This block joins two cylinder columns to a gate valve's vacuum housing and closes both cylinders. Datum: the column tops, centred; x across, y along.

- Housing: face at z = 16, 350 long. M8 threads (±20, ±164), M5 threads (±25; 0, ±57), 6 mm dowels (0, ±164).
- Bellows at y = ±29: flanges 55.8 x 6 under the housing, bodies 50.
- Columns: |y| = 83 to 153, bores 40 at (-5, ±118). M6 threads at x = ±23 and dowels at x = -12, all 28.5 either side of the bore in y. Air arrives at (12, ±101).
- Pistons: 26 mm buffers stop at z = 5.5; 14.5 mm necks reach z = 6.5 and their screws z = 9.5.
- Below: lever arms reach z = -5; guide plates start at |y| = 71.
- Covers: 60 apart, M3 screws at (y ±140, z 7) and (±65, 1).

Air 0.6 MPa, 117 °C. The shut door pushes the drive along x with up to 2.7 kN at z = 119; this block passes that to the housing. 300 a year.

One plate has to be cylinder head, bellows clamp and structural joint, so I mill it from 6061-T6, 60 x 348 x 16 mm. The length carries the M8 screws beyond the columns, where a key reaches them from below.

Two 53 mm openings pass the bellows, with 56 mm counterbores 6 mm deep for the flanges. They leave side walls of only 3.5 mm, and 2 mm beside the counterbores. A 4 mm boss underneath, 140 mm long, deepens that stretch to 20 mm and gives the lower cover screws metal. It clears the lever arms by 1 mm.

Each cylinder gets a pocket 42 x 38 mm and 5.5 mm deep, whose ceiling stops the buffer. It sits 2 mm off the bore's axis to take in the air hole. A 15.5 mm well, 5 mm deeper, clears the piston's neck and screw. The O-ring groove around the pocket bounds about 48 x 44 mm, so 0.6 MPa lifts with 1.3 kN, shared by four M6 screws. Their heads are sunk below the housing face. The shut door loads them more than the air does: 2.7 kN at 119 mm is 321 N·m, or 161 N·m a column. Tilting about the column's edge, 53 mm from the far pair, that pulls each of those two screws with 1.5 kN, or 1.8 kN with the air. Stainless A4-70 screws tightened to 6 kN each keep the joint closed.

The model, in CadQuery:

```python
"""Top block."""

import cadquery as cq

DRIVE_W = 60
TOP_L = 348
TOP_T = 16
COLUMN_H = 173
BASE_T = 7.5
WAIST_H = 87
Z_BASE = 23.5
Z_COLUMN = Z_BASE + BASE_T
Z_TOP = Z_COLUMN + COLUMN_H
Z_HOUSING = Z_TOP + TOP_T
COVER_SCREWS = {"top": [(140, Z_HOUSING - 9), (65, Z_HOUSING - 15)], "column": [(144, Z_HOUSING - 90)], "base": [(65, Z_COLUMN - 3)]}  # y, z
STEM_Y = 29
BELLOWS_ROOM = 53
FLANGE_D = 56
FLANGE_T = 6
STROKE = 67
X_DRIVE = -5
LEVER_L = 140
GUIDE_Y = 71
GUIDE_T = 12
BOSS_H = 4
COLUMN_L = 70
Y_COLUMN = GUIDE_Y + GUIDE_T
Y_BORE = Y_COLUMN + COLUMN_L / 2
GLAND_H = 11
HUB_H = 15.5
CUP_H = 6
BUMPER_T = 2
BARB_D = 14.5
Z_PISTON = Z_COLUMN + WAIST_H + GLAND_H + BUMPER_T - CUP_H + STROKE
HEAD_X = -3
HEAD_LINE = (48, 44)
HEAD_R = 10
HEAD_GROOVE = (2.7, 1.5)
HEAD_ROOM, HEAD_ROOM_R, HEAD_ROOM_H = (42, 38), 7, Z_PISTON + HUB_H + BUMPER_T - Z_TOP
PRESS = 0.03
DOWEL_D = 6
PITCH = {3: 0.5, 4: 0.7, 5: 0.8, 6: 1, 8: 1.25, 12: 1}
CLEAR = {3: 3.4, 4: 4.5, 5: 5.5, 6: 6.6, 8: 9}
HEAD_SEAT = {4: (8, 4.4), 5: (10, 5.5), 6: (11, 6.5), 8: (15, 8.5)}
SIDES = (-1, 1)


def both(*sizes):
    return [side * size for size in sizes for side in SIDES]


def on_columns(spots):
    return [(x, side * (Y_BORE + y)) for side in SIDES for x, y in spots]


MOUNT_SCREWS, MOUNT_DOWELS = [(x, y) for x in both(20) for y in both(164)], [(0, y) for y in both(164)]
FLANGE_SCREWS = [(x, y) for x in both(25) for y in (-57, 0, 57)]
COLUMN_SCREWS, COLUMN_DOWELS = [(x, y) for x in both(23) for y in both(28.5)], [(-12, y) for y in both(28.5)]

heads = [(HEAD_X, y) for y in both(Y_BORE)]


def head_pads(width, length, r, height):
    """Rounded blocks standing on the underside, one at each head."""
    return (
        cq.Workplane("XY")
        .pushPoints(heads)
        .box(width, length, height, centered=(True, True, False))
        .edges("|Z")
        .fillet(r)
    )


top = cq.Workplane("XY", origin=(0, 0, TOP_T))
underside = cq.Workplane("XY").workplane(invert=True)

part = cq.Workplane("XY").box(DRIVE_W, TOP_L, TOP_T, centered=(True, True, False))
part = part.union(cq.Workplane("XY").rect(DRIVE_W, LEVER_L).extrude(-BOSS_H))
part = (
    part.copyWorkplane(top)
    .pushPoints([(0, y) for y in both(STEM_Y)])
    .cboreHole(BELLOWS_ROOM, FLANGE_D, FLANGE_T)
)

part = part.cut(head_pads(*HEAD_ROOM, HEAD_ROOM_R, HEAD_ROOM_H))
width, depth = HEAD_GROOVE
groove = head_pads(HEAD_LINE[0] + width, HEAD_LINE[1] + width, HEAD_R + width / 2, depth).cut(
    head_pads(HEAD_LINE[0] - width, HEAD_LINE[1] - width, HEAD_R - width / 2, depth)
)
part = part.cut(groove)

part = part.copyWorkplane(top).pushPoints(on_columns(COLUMN_SCREWS)).cboreHole(CLEAR[6], *HEAD_SEAT[6])
part = part.copyWorkplane(underside).pushPoints(MOUNT_SCREWS).cboreHole(CLEAR[8], *HEAD_SEAT[8])
part = part.copyWorkplane(top).pushPoints(FLANGE_SCREWS).hole(CLEAR[5])
part = part.copyWorkplane(top).pushPoints(MOUNT_DOWELS + on_columns(COLUMN_DOWELS)).hole(DOWEL_D - PRESS)

barb_rooms = (
    cq.Workplane("XY", origin=(0, 0, HEAD_ROOM_H))
    .pushPoints([(X_DRIVE, y) for y in both(Y_BORE)])
    .circle((BARB_D + 1) / 2)
    .extrude(5)
)
part = part.cut(barb_rooms)

# tapped holes for the cover screws, each with its deeper pilot
cover_spots = [(end * y, z - Z_TOP) for y, z in COVER_SCREWS["top"] for end in SIDES]
for side in SIDES:
    for d, depth in [(3, 7), (3 - PITCH[3], 7 + 1.6 * PITCH[3])]:
        holes = (
            cq.Workplane("YZ", origin=(side * DRIVE_W / 2, 0, 0))
            .pushPoints(cover_spots)
            .circle(d / 2)
            .extrude(-side * depth)
        )
        part = part.cut(holes)

result = part
```
